This lamination makes up the iron core of a servo motor's rotor: 340 sheets of 0.5, about a million a year, cut from what falls out of the stator sheet's 76.5 bore.

From the rotor's axis: the shaft's seat is 36 across, with a key 10 wide that stands 3 above it, straight up, over nearly the whole core. Six poles of magnets are glued on the outside. They are arcs of 50° with an inner radius of 34.2, 3 thick, and must land in their places without a jig.

Against cogging, the poles of the rear half of the core must stand 10° from those of the front half. We want one sheet for both halves. The sheets are aligned on pins and pressed on warm. The peak torque is 58 N m, both ways.

One shape serves both halves if it can be turned over. The pattern of poles is therefore turned 5° from the keyway's line. In a sheet that is turned over it lies 5° to the other side, and the halves differ by 10°.

It is stamped in the stator's die. The round is 68.4 across, to suit the magnets, with six ribs 1 high between the poles. Each magnet drops between two ribs with 0.1 of play at each end. Over the ribs the sheet measures 70.4, which leaves 3 of steel inside the 76.5 bore.

The bore of 35.95 is 0.05 tight on the shaft and centres the sheet. The keyway, 10.06 wide with 0.3 over the key, takes the torque: 58 N m at a radius of 19.5 is 3.0 kN on about 3 x 150 mm², or 7 MPa. Six 5 mm holes, one under each pole, take the stacking pins of each half.

CAD program (build123d, mm):

```python
"""Rotor sheet. Centred by its press fit and driven by the key"""

from math import cos, degrees, hypot, radians, sin
from build123d import *

SHEET, SHEETS, STACK_FRONT = 0.5, 340, 62  # the strip comes with its insulating varnish
STACK = SHEET * SHEETS
SLOTS = 18
SLOT_PITCH = 360 / SLOTS
ROTOR_D, BANDAGE_THICK, MAGNET_THICK = 75, 0.3, 3
CORE_D = ROTOR_D - 2 * (BANDAGE_THICK + MAGNET_THICK)
CORE_SEAT_D, CORE_FIT, PIN_HOLE_CIRCLE, PIN_HOLE_D = 36, 0.05, 51, 5
POLES = 6
MAGNET_ARC = 50
POLE_PITCH = 360 / POLES
SKEW = SLOT_PITCH / 4  # the poles stand this far off the keyway; the rear half of the sheets is turned over, which offsets it by half a slot, against cogging
POLE_RIB_HIGH, MAGNET_PLAY = 1, 0.1  # punched ribs locate the magnets
CORE_KEY, CORE_KEY_SUNK, KEYWAY_PLAY = (160, 10, 8), 5, 0.3  # DIN 6885 A: long, wide, high


def polar(radius, angle):
    return radius * cos(radians(angle)), radius * sin(radians(angle))


def on_circle(diameter, angles):
    return [polar(diameter / 2, a) for a in angles]


def turn_by(point, angle):
    c, s = polar(1, angle)
    return (point[0] * c - point[1] * s, point[0] * s + point[1] * c, *point[2:])


def outline(points, plane=Plane.XY):
    """A sketch through (u, v) or (u, v, corner radius)."""
    if sum(a[0] * b[1] - b[0] * a[1] for a, b in zip(points, points[1:] + points[:1])) < 0:
        points = points[::-1]
    with BuildSketch(plane) as sketch:
        Polygon(*[p[:2] for p in points], align=None)
        for radius in sorted({p[2] for p in points if len(p) > 2}):
            corners = [p for p in points if p[2:] == (radius,)]
            fillet([v for v in sketch.vertices() if any(hypot(v.X - p[0], v.Y - p[1]) < 1e-5 for p in corners)], radius)
    return sketch.sketch


CORE_KEY_SEAT = Plane(origin=(0, CORE_SEAT_D / 2 - CORE_KEY_SUNK, STACK_FRONT + STACK / 2), x_dir=(0, 0, 1), z_dir=(0, 1, 0))


def core_keyway():
    half, top = CORE_KEY[1] / 2 + 0.03, CORE_KEY_SEAT.origin.Y + CORE_KEY[2] + KEYWAY_PLAY
    return [(half, CORE_KEY_SEAT.origin.Y), (half, top, KEYWAY_PLAY), (-half, top, KEYWAY_PLAY), (-half, CORE_KEY_SEAT.origin.Y)]


def pole_ribs():
    """The corners of the rib behind each pole: up one flank and down the other."""
    r, play = CORE_D / 2, degrees(MAGNET_PLAY / (CORE_D / 2))
    start, end = MAGNET_ARC / 2 + play, POLE_PITCH - MAGNET_ARC / 2 - play
    rib = [polar(r, start), (*polar(r + POLE_RIB_HIGH, start), 0.3), (*polar(r + POLE_RIB_HIGH, end), 0.3), polar(r, end)]
    return [[turn_by(p, SKEW + k * POLE_PITCH) for p in rib] for k in range(POLES)]


PIN_HOLES = on_circle(PIN_HOLE_CIRCLE, [SKEW + k * POLE_PITCH for k in range(POLES)])

keyway, ribs = outline(core_keyway()), [outline(rib) for rib in pole_ribs()]
with BuildPart() as sheet:
    with BuildSketch():
        Circle(CORE_D / 2)
        add(ribs)
        Circle((CORE_SEAT_D - CORE_FIT) / 2, mode=Mode.SUBTRACT)
        add(keyway, mode=Mode.SUBTRACT)
        with Locations(*PIN_HOLES):
            Circle(PIN_HOLE_D / 2, mode=Mode.SUBTRACT)
    extrude(amount=SHEET)

result = sheet.part
```
